Skin for the right side and back of a travelling column; 120 a year, wiped daily. Datum: column centre, floor; x right, y back.

- End plates: z 42 and 1156. Outer covers: x 76, y ±105.
- Inside, bed (x 73) and tube (y 102) take loads and threads; M6 screws at y ±20, z 248, 288, 1143.
- A lug (y −30 to 20, 54 high) passes the side, its centre travelling z 366 to 1044.
- A foot (y −33 to 92, z 130 to 150) enters the side.
- Side cover, 4 kg: M5 spacers at y 70, z 320 + 206 steps (five); y −38, z 309, 1144.
- Front cover: M4, y −70, z 365, 490, 615, 740, 990, 1115.
- Door: M4 at the back, x −28, z 180 + 235 steps (five).
- M3 studs: y −51, z 323.5 + 162 steps (six); at the back, x −63 and −49, z 661.

Bed and tube take the loads, so this piece only closes the column. Stainless 304 sheet of 1.5 mm is enough. It is laser-cut with its openings and bent three-sided: a 20.5 mm front lip, the side and the back. The lip stiffens the long free edge.

The lug's slot is 54 × 748 mm, which leaves 2 mm at each side and 8 mm at each end of travel. Its corners are rounded to 9 mm. The window for the foot clears it by 2 mm at the sides and below.

The M4, M5 and M6 screws pass through clearance holes to the threads behind. The M3 studs are pressed into 3 mm seats, which are drilled because they need a truer hole than the laser leaves. Cut edges are broken by 0.3 mm.

The part in CadQuery (millimetres):

```python
"""Spine."""

import cadquery as cq

SIDES = (-1, 1)
CLEAR = {3: 3.4, 4: 4.5, 5: 5.5, 6: 6.6, 8: 9, 10: 11}
BREAK = 0.3

SHELL_T = 1.5
FRAME_Z = 62
TUBE_H = 30
FRAME_TOP = FRAME_Z + TUBE_H
BUFFER_H = 8
GUIDE_H = 28
CARRIAGE_L = 135
CARRIAGE_T = 20
CARRIAGE_TOP = GUIDE_H + CARRIAGE_T
DRIVE_BLOCK_L = 68
TAIL_BLOCK_L = 20
INFEED_RANGE = (-5, 255)
LIFT_RANGE = (-500, 178)
LIFT_L = LIFT_RANGE[1] - LIFT_RANGE[0] + CARRIAGE_L + 2 * BUFFER_H
BED_T = 10
CHAIN_END_L = 20

INFEED_Y = -3
OUTRIGGER_Y = (22, 147)
COLUMN_Y = 65
COL_HALF, COL_DEEP, COL_BOTTOM, COL_TOP, COL_END_T = 76, 105, 40, 1158, 2
SIDE_COVER_Z = 302
SPINE_T, SPINE_FRONT, SPINE_LIP, SPINE_LEFT = 1.5, -101, 54, -72  # the spine is a skin; a closed tube and the lift's bed carry the arm
SPINE_X, SPINE_BACK = COL_HALF - SHELL_T, COL_DEEP - SHELL_T
FOOT_PLATE_Z = FRAME_TOP + BED_T + CARRIAGE_TOP
CORE_TOP = COL_TOP - COL_END_T - 1
LIFT_Z = 304

# Holes in the right wall, as (y, z)
BLOCK_SCREWS = [(s * 20, LIFT_Z + z) for z in (12 - DRIVE_BLOCK_L, -16, LIFT_L + TAIL_BLOCK_L / 2) for s in SIDES]
FRONT_SCREWS = [(-70, 365 + 125 * k) for k in (0, 1, 2, 3, 5, 6)]
SIDE_COVER_SCREWS = [(70, 320 + 206 * k) for k in range(5)]
COVER_SPACERS = SIDE_COVER_SCREWS + [(-38, z) for z in (309, 1144)]  # the last two back the cover's free edge
LIP_Y, LIP_BAR_L, LIP_BAR_HOLES = -51, CORE_TOP - SIDE_COVER_Z, [162 * (k - 2.5) for k in range(6)]
LIP_STUDS = [(LIP_Y, SIDE_COVER_Z + LIP_BAR_L / 2 + z) for z in LIP_BAR_HOLES]

# Holes in the back wall, as (x, z)
DOOR_SCREWS = [(-28, 180 + 235 * k) for k in range(5)]
LIFT_CHAIN_X = -56
CHAIN_STUDS = [(LIFT_CHAIN_X + s * 7, 671 - CHAIN_END_L / 2) for s in SIDES]

LUG_SIDES = (-20, 30)
LUG_Y = 54
COLUMN_ON_CARRIAGE_Y = COLUMN_Y - (INFEED_Y + BUFFER_H - INFEED_RANGE[0])
COL_SKIN_TOP = COL_TOP - COL_END_T
SPINE_H = COL_SKIN_TOP - COL_BOTTOM - COL_END_T
BEND_IN, BEND_OUT = SPINE_T, 2 * SPINE_T
LUG_SLOT_R = 9


def opening(y0, y1, z0, z1, r):
    """A cutter with rounded corners for the right wall."""
    return (
        cq.Workplane("YZ", origin=(SPINE_X, (y0 + y1) / 2, (z0 + z1) / 2))
        .rect(y1 - y0, z1 - z0)
        .extrude(SPINE_T + 0.5, both=True)
        .edges("|X")
        .fillet(r)
    )


def on_cut(edge):
    """True for the long edges of the cut faces; not for edges across the sheet or along its bends."""
    along_bend = edge.Length() > SPINE_H - 1 and edge.Center().x > SPINE_LIP + 1
    return edge.Length() > SPINE_T + 0.1 and not along_bend


# Bent sheet
spine = (
    cq.Workplane("XY", origin=(0, 0, COL_BOTTOM + COL_END_T))
    .moveTo(SPINE_LIP, SPINE_FRONT)
    .lineTo(SPINE_X - BEND_OUT, SPINE_FRONT)
    .tangentArcPoint((BEND_OUT, BEND_OUT))
    .lineTo(SPINE_X, SPINE_BACK - BEND_OUT)
    .tangentArcPoint((-BEND_OUT, BEND_OUT))
    .lineTo(SPINE_LEFT, SPINE_BACK)
    .lineTo(SPINE_LEFT, SPINE_BACK - SPINE_T)
    .lineTo(SPINE_X - BEND_OUT, SPINE_BACK - SPINE_T)
    .tangentArcPoint((BEND_IN, -BEND_IN))
    .lineTo(SPINE_X - SPINE_T, SPINE_FRONT + BEND_OUT)
    .tangentArcPoint((-BEND_IN, -BEND_IN))
    .lineTo(SPINE_LIP, SPINE_FRONT + SPINE_T)
    .close()
    .extrude(SPINE_H)
)

# Outrigger window and lug slot
front, back = (y - COLUMN_ON_CARRIAGE_Y for y in OUTRIGGER_Y)
window = opening(front - 2, back + 2, FOOT_PLATE_Z - CARRIAGE_T - 2, FOOT_PLATE_Z + 1, 2)
lug_slot = opening(
    -LUG_SIDES[1] - 2,
    -LUG_SIDES[0] + 2,
    LIFT_Z + BUFFER_H + LUG_Y - 35,
    LIFT_Z + LIFT_L - BUFFER_H - CARRIAGE_L + LUG_Y + 35,
    LUG_SLOT_R,
)
spine = spine.cut(window).cut(lug_slot)

# Cut edges, as the deburring brush leaves them
spine = spine.edges().filter(on_cut).chamfer(BREAK)

# Screw and stud holes
spine = (
    spine.copyWorkplane(cq.Workplane("YZ", origin=(SPINE_X, 0, 0)))
    .pushPoints(BLOCK_SCREWS)
    .hole(CLEAR[6])
    .pushPoints(FRONT_SCREWS)
    .hole(CLEAR[4])
    .pushPoints(COVER_SPACERS)
    .hole(CLEAR[5])
    .pushPoints(LIP_STUDS)
    .hole(3)
)
spine = (
    spine.copyWorkplane(cq.Workplane("XZ"))
    .pushPoints(DOOR_SCREWS)
    .hole(CLEAR[4])
    .pushPoints(CHAIN_STUDS)
    .hole(3)
)

result = spine
```
